On a small robot's inner arm, the screws of both joints sit in round recesses that have to be closed.

- Each recess is 52 mm across, in a flat milled face at least 90 mm wide. The highest screw heads end 3 mm below that face.
- Three M3 threads, 8 mm deep, lie evenly on a 60 mm circle round the recess.
- One recess opens upward and one downward, so the cover must stay on in both positions while the arm swings.
- It is in plain view beside moving cables: no sharp rim, and no screw head standing proud.
- It comes off for service with a hex key.
- 240 a year, in the arm's white.

A plain disc does this, since the screw heads already lie below the face. It is 68 mm across and bears on a ring 8 mm wide round the recess. The screw circle runs in the middle of that ring.

The thickness comes from the screws. An M3 cap head is 3 mm high, so I sink it 3.5 mm. Of the 8 mm, 4.5 mm remain under the head. An M3 x 10 screw then has 5.5 mm of thread in the arm.

A 2 mm chamfer takes the sharp edge off the rim. The 6 mm counterbores run out into it by up to 1 mm, which I accept, because 1 mm of wall remains below the chamfer. Milling leaves a sharp 45° edge on the rim at each of them, where a cable could rub, so I have these three edges broken by 0.3 mm before the paint goes on.

The disc is turned from 6061 bar, which gives face, rim and chamfer in one setting. Three 3.4 mm holes and their counterbores follow on the mill, and the three edges are broken by hand. Then it is painted with the arm's colour.

CAD program (FreeCAD, mm):

```python
"""Joint cap."""

import math
import FreeCAD as App
import Part
from FreeCAD import Vector

CAP_D = 68
CAP_T = 8
CAP_PCD = 60
CLEAR = {2: 2.4, 3: 3.4, 4: 4.5, 5: 5.5, 6: 6.6, 8: 9}


def circle(pcd, count, start=0, at=(0, 0)):
    """Points on a bolt circle."""
    turns = [math.radians(start + 360 * k / count) for k in range(count)]
    return [(at[0] + pcd / 2 * math.cos(t), at[1] + pcd / 2 * math.sin(t)) for t in turns]


def boss(d, z0, z1, at):
    """Round stock between two levels of a plane."""
    return [Part.makeCylinder(d / 2, z1 - z0, Vector(x, y, z0)) for x, y in at]


def turned(profile):
    """A profile of (diameter, z) revolved about an upright axis."""
    points = [Vector(d / 2, 0, z) for d, z in profile]
    section = Part.Face(Part.makePolygon(points + points[:1]))
    return section.revolve(Vector(0, 0, 0), Vector(0, 0, 1), 360)


CAP_SCREWS = circle(CAP_PCD, 3, 60)
JOINT_CAP = [(0, 0), (CAP_D, 0), (CAP_D, CAP_T - 2), (CAP_D - 4, CAP_T), (0, CAP_T)]


def make_joint_cap():
    cap = turned(JOINT_CAP)
    cap = cap.cut(boss(CLEAR[3], 0, CAP_T, CAP_SCREWS))
    cap = cap.cut(boss(6, CAP_T - 3.5, CAP_T, CAP_SCREWS))  # their edges on the chamfer are drawn sharp, and broken by 0.3 before the paint
    return cap


result = make_joint_cap()
Part.show(result)
```
